- Job: strengthen the foot of a glass-lifting arm, where the tube meets its base plate. One goes on each side.
- The arm is a steel tube, 180 mm deep, 110 mm wide, 5 mm wall, 10 mm corner radius, standing square on a flat steel plate. The plate reaches 15 mm past the tube's side.
- Load at the foot: 11.8 kNm bending in the tube's deep direction, reversing to small values as the arm folds back, and about 2 kNm sideways.
- Nothing else touches the outside of the tube's sides in the lowest 200 mm. Inside, a second tube slides up and down, guided on these walls by bronze pucks with 0.3 mm of play a side.
- Used outdoors, lifted and lowered all day.
- 60 a year.

The tube alone has a section modulus of about 133 cm³, so 11.8 kNm gives 89 MPa right at the weld, where a thin wall is most likely to crack. A plate 140 mm wide and 8 mm thick on each side raises the second moment from 12.0 to 15.7 million mm⁴ and brings that to about 68 MPa just above the weld, and to about 76 MPa right at it. It also adds weld length to the base.

The width stays on the flat between the tube's corners. The thickness leaves 7 mm of base plate outside it for a fillet weld. It rises 150 mm, and its two upper corners are rounded to 40 mm, so that the weld runs round without a sharp end and the stiffness fades out gradually.

It is S355, which welds readily to a steel tube, cut flat by laser, with the bevel at its foot ground afterwards.

Its lower inner edge has a 6 mm bevel at 45 degrees over the full 140 mm, because the tube's own fillet to the base plate runs there. A 5 mm fillet, usual for this wall, would hold a square edge 5 mm off the tube. The bevel clears it by 0.7 mm; the tube is welded to the plate first, and any crown higher than that is ground off. 2 mm of the doubler's foot still stands on the base plate. The 6 mm fillet outside carries less than the full plate: its throat is 4.2 mm, about half the doubler's thickness. With only that counted, the second moment at the weld is 13.9 million mm⁴, which gives the 76 MPa. One piece serves both sides, turned so that its bevel faces the tube. Leaving out the tube's fillet there is no way round it, as the doubler's weld would then only replace it.

The welds' heat can bow the 5 mm wall into the inner tube's 0.3 mm of play, so they are laid in short runs, and the pucks are skimmed to suit afterwards.

CAD program (FreeCAD, mm):

```python
"""Foot doubler."""

import FreeCAD as App
import Part
from FreeCAD import Vector

DOUBLER_T, DOUBLER_W, DOUBLER_H = 8, 140, 150
DOUBLER_BEVEL = 6  # clears the tube's own 5 mm fillet to the base plate

doubler = Part.makeBox(DOUBLER_W, DOUBLER_H, DOUBLER_T, Vector(-DOUBLER_W / 2, 0, 0))

top_corners = [
    e for e in doubler.Edges
    if abs(e.CenterOfMass.y - DOUBLER_H) < 1e-4 and abs(e.CenterOfMass.z - DOUBLER_T / 2) < 1e-4
]
doubler = doubler.makeFillet(40, top_corners)

bevel_edge = [e for e in doubler.Edges if abs(e.CenterOfMass.y) < 1e-4 and abs(e.CenterOfMass.z) < 1e-4]
doubler = doubler.makeChamfer(DOUBLER_BEVEL, bevel_edge)  # the face at Z = 0 lies on the tube

result = doubler
Part.show(result)
```
